Two upright cheeks on a round flange carry the arms of a 300 kg manipulator, and each needs a brace on its outer side against leaning. The cheek's outer face is 91 mm from the flange's centre; the flange is 250 mm across. A weld along the cheek's foot fills an 8 mm bevel and stands 4 mm out over the flange. An M16 screw with a 24 mm head sits 109 mm out on the cheek's centreline, and the brace goes beside it, 28 mm off that line. When the load hangs to one side, one cheek is pushed down along its height with up to 48 kN, and the other is pulled up with up to 23 kN. The machine stands indoors; 120 braces are needed a year.

The brace only has to tie cheek to flange in one plane, so it is a flat triangle, laser-cut from 9.53 mm S235 and welded in. At 28 mm off the centreline, that thickness leaves 11 mm to the screw's head.

The foot runs out to 114 mm from the centre. With the brace off the centreline, its outer corner then lies 119 mm out, on a flange of 125 mm radius. That leaves 6 mm beyond the corner, and a 5 mm fillet can go round the end. A foot out to 120 mm would still stand on the flange, but with only 0.6 mm beyond the corner, and under 3 mm anywhere before the end, it would leave that fillet no room. The outer end is 12 mm high, which gives the weld an edge to go round.

It rises 135 mm up the cheek and narrows to 6 mm at the top, so its stiffness fades out instead of ending in a step.

The inner corner is cut off, 5 mm along the flange and 8 mm up the cheek. The cheek's own foot weld passes through there unbroken.

The part in build123d (millimetres):

```python
"""Fork gusset, drawn lying flat: X runs out from the flange's centre, Y up from the flange's top face."""

from build123d import *

T10 = 9.53
T16 = 15.88
CHEEK_BEVEL = 8
FORK_W = 150
PIVOT_OUT = FORK_W / 2 + T16


def outline(*points, plane=Plane.XY):
    """A polygon through (x, y), with a third number where a corner is rounded."""
    with BuildSketch(plane) as sketch:
        Polygon(*[p[:2] for p in points], align=None)
        for p in points:
            if len(p) > 2:
                fillet(sketch.vertices().sort_by_distance((p[0], p[1], 0))[0], p[2])
    face = sketch.sketch.face()
    return face if face.normal_at().dot(plane.z_dir) > 0 else -face


def rib(t, *points):
    with BuildPart() as part:
        extrude(outline(*points), t)
    return part.part


result = rib(T10, (PIVOT_OUT, CHEEK_BEVEL), (PIVOT_OUT + 5, 0), (114, 0), (114, 12), (PIVOT_OUT + 6, 135), (PIVOT_OUT, 135))
```
